A pool cleaner with a float in its handle needs weight low at the front to stay upright: at least 75 g as weighed in water.

The weight lies shut in the keel on two bosses. Take their common face as datum. Above it there is room for 24 mm of width, 20 mm of height and 46 mm of length. Two M4 screws come up through the bosses on the centre line, 24 mm apart and placed evenly about the middle; they reach 10.5 and 7 mm above the face.

The keel floods, so the piece sits in chlorinated water that people bathe in, for at least five seasons. It carries no load but its own weight and knocks. We need 60,000 a year, and the price is tight.

Density and corrosion settle the material. Lead is heavier but has no place in bathing water, and plain steel would rust. Stainless steel 316 at 8 g/cm³ fits the room with space to spare.

A block of 16 x 18 x 45 mm, less its holes, has 12.6 cm³ and weighs 100 g. In water that leaves 100 - 12.6 = 87 g, above the 75 g asked.

The shape is a plain rectangle, so it can be sawn from flat bar with no casting tool, which suits the price. Two M4 holes 24 mm apart are tapped 12 mm deep from the seat, more than the 10.5 mm that the screws reach at most. Their tapping drill goes right through the 18 mm, so chips and water can leave. The block is symmetrical end to end and can't be fitted the wrong way round lengthwise.

The part in OpenSCAD (millimetres):

```openscad
// Ballast. Stainless bar, low on the leading side.
//
// The origin is in the bosses' common face, midway between the screws. Y runs up from that face and Z along the bar.

$fn = 96;

BALLAST = [16, 18, 45];
BALLAST_S = 165;
BALLAST_SCREWS = [[153, -69.5], [177, -73]];  // of each screw's head: its place along the cleaner's tube (the bar's middle is at 165) and its height square to the tube (the bosses' face is at -60)
BALLAST_TAP_DEPTH = 12;

eps = 0.01;

module screw_hole() {
    rotate([-90, 0, 0]) {
        translate([0, 0, -eps])
            cylinder(d = 3.3, h = BALLAST[1] + 2 * eps);
        translate([0, 0, -eps])
            cylinder(r = 2, h = BALLAST_TAP_DEPTH + eps);
    }
}

module weight() {
    difference() {
        translate([-BALLAST[0] / 2, 0, -BALLAST[2] / 2])
            cube(BALLAST);
        for (screw = BALLAST_SCREWS)
            translate([0, 0, screw[0] - BALLAST_S])
                screw_hole();
    }
}

weight();
```
